- Hook under a lid's front edge that catches a sprung latch pin and presses the lid switch. One per side, mirrored positions; 3,000 a year.
- Datum: pin axis, lid shut; (outward, up) in mm.
- Pin: 4 diameter, on a 14 arm pivoted straight below. The release button swings it 24° outward; its limit is 28°. The closing lid must push it aside, and dips 2.2 past the catch at the middle setting. A fixed stop ends the dip, so it is 3.1 with the hook set 0.9 lower.
- Switch plunger: 3 diameter, at −17.5, free top at −24.8. Closes after 0.7, stroke 4.6.
- Lid flange: flat, lower edge at +9. M4 threads at (−13.5, 15) and (0.5, 15), M2.5 at (−25, 16) and (14, 16).
- Opening in the lid's moulding: −30.5 to 20.5 across, top at +22.
- Height must adjust 0.9 either way, to set the gasket.
- Gasket load: an estimated 65 N, all on one hook if the other is released.

Pin, plunger and flange can all be met in one plane, so hook, ramp and switch finger are one flat profile. Turned over, it serves the other side.

The hook reaches 2 mm past the pin's axis. The pin must move 4 mm to clear it, and 24° gives 14 × sin 24° = 5.7 mm. Over those 2 mm the seat falls 0.2 mm, more than the pin's own arc drops, so releasing never pulls the lid down. Below, a ramp 31° off the closing direction pushes the pin aside. The slot leaves 3.4 mm above the pin, for a dip of 2.2 mm at the middle setting and 3.1 mm with the striker 0.9 mm down. With 2.9 mm, its top would hit the pin 0.2 mm before the lid's stop at that lowest setting.

With the hook on the pin, the finger presses the plunger 1.1 mm at every setting, past the 0.7 mm closing point. All four screw holes are upright slots with 1.8 mm of travel.

The dip limits the finger's length. The seat is drawn 0.1 mm clear of the pin, where the finger presses 1.2 mm; with the striker 0.9 mm down, the 3.1 mm dip makes that 4.3 mm, which leaves 0.3 mm of the stroke for tolerances. A finger 1 mm longer would use up the stroke at every setting more than 0.2 mm below the middle, and at the lowest it would press 5.3 mm, 0.7 mm beyond the stroke.

At the 21.6 mm neck, 65 N gives about 7 MPa, so 2 mm of S355 is ample. It is laser cut, tumbled to smooth the edges the pin rubs on, and blackened.

The part in CadQuery (millimetres):

```python
"""Striker. Its hook falls away with the latch pin's path, its ramp pushes the pin aside, and its finger works the lid switch.

x is outward and y up. The pin's axis, with the lid shut, is at (99, 358).
"""

import cadquery as cq

CLEAR = {2: 2.4, 2.5: 2.9, 3: 3.4, 4: 4.5}
LATCH_X = 99
LATCH_Z = 344
LATCH_ARM = 14
HOOK = 2
STRIKER_SCREWS, STRIKER_DOWELS = [(85.5, 373), (99.5, 373)], [(74, 374), (113, 374)]
FINGER_X = 81.5
FINGER_Z = 332  # presses the plunger past its closing point, yet within its stroke at the lowest setting


def outline(thickness, *corners):
    """A plate from corners (u, v) or (u, v, radius)."""
    plate = cq.Workplane("XY").polyline([c[:2] for c in corners]).close().extrude(thickness)
    for u, v, *radius in corners:
        if radius:
            corner = cq.selectors.NearestToPointSelector((u, v, thickness / 2))
            plate = plate.edges("|Z").edges(corner).fillet(radius[0])
    return plate


seat = LATCH_Z + LATCH_ARM - 2.1
part = outline(2, (69.5, 379, 1), (69.5, 369, 2), (77, 348, 5), (FINGER_X - 2.5, FINGER_Z, 1), (FINGER_X + 2.5, FINGER_Z, 1), (FINGER_X + 2.5, 343, 2), (95, 343, 1),
               (LATCH_X + HOOK, seat - 3, 2), (LATCH_X + HOOK, seat - 0.2, 0.3), (LATCH_X, seat), (LATCH_X - 3.2, seat, 1), (LATCH_X - 3.2, seat + 7.5, 2),
               (108.5, seat + 7.5, 2), (108.5, 352, 2), (118, 352, 6), (118, 379, 1))
for size, points in ((4, STRIKER_SCREWS), (2.5, STRIKER_DOWELS)):  # slots, to set the gasket's squeeze
    part = part.cut(cq.Workplane("XY").pushPoints(points).slot2D(CLEAR[size] + 1.8, CLEAR[size], 90).extrude(2))

result = part
```
